The robot's radio antennas sit at the front of its painted plastic drum, behind two openings. Design the cover that closes one opening and carries the antenna on its back.

The drum is 250 mm in outer radius with a 3 mm wall. The opening is 47 mm wide along the curve and 12 mm high, with 2 mm corners. The antenna is a flat, self-adhesive strip of 36 x 9 x 1 mm, and must have no metal in front of it. The cover is bonded on from outside and gets wiped and brushed by luggage, so it should stand out no more than 3 mm. Two per robot, 600 a year.

Radio has to pass, so the cover is plastic, and ABS matches the drum for bonding and paint. It is a plain pad of 55 x 20 mm, laser-cut from 2 mm sheet and curved hot to an inner radius of 250 mm, so that it lies on the drum without a gap.

The size follows from the opening: 4 mm of lap on every side gives the adhesive a closed frame and hides the cut edge. The corners are rounded to 2 mm. At 2 mm thick it stays inside the 3 mm allowed.

The flat antenna touches the curved back at its ends and stands off by 18² / 500 = 0.65 mm in the middle. Its adhesive film, some 0.1 to 0.2 mm thick, can't fill that and would grip only the last 3 mm or less at each end, so a bead of neutral silicone goes under the middle when the antenna is stuck on. With that the back needs no pocket.

The part in build123d (millimetres):

```python
"""Antenna cover."""

from build123d import *

FRONT = (-1, 0, 0)
LEFT = (0, -1, 0)
BASE_R = 250
PAD_W = 55
PAD_H = 20
PAD_T = 2
PAD_CORNER = 2


def on_drum(bearing, z, r=BASE_R):
    """A place on the drum: z points outward, y up."""
    return Rot(0, 0, bearing) * Plane((-r, 0, z), x_dir=LEFT, z_dir=FRONT).location


def outline(place, w, h, r):
    """A rounded rectangle at a place."""
    with BuildSketch(Plane(place)) as shape:
        RectangleRounded(w, h, r)
    return shape.sketch


def band(r, t, z0, z1):
    """Section of a ring of inner radius r."""
    with BuildSketch(Plane.XZ) as section:
        with Locations((r, z0)):
            Rectangle(t, z1 - z0, align=Align.MIN)
    return section.sketch


r = BASE_R
t = PAD_T
w = PAD_W
h = PAD_H
corner = PAD_CORNER

with BuildPart() as pad:
    revolve(band(r, t, -h, h), Axis.Z)
    extrude(outline(on_drum(0, 0, r + t), w, h, corner), -t - w / 4, mode=Mode.INTERSECT)

result = pad.part
```
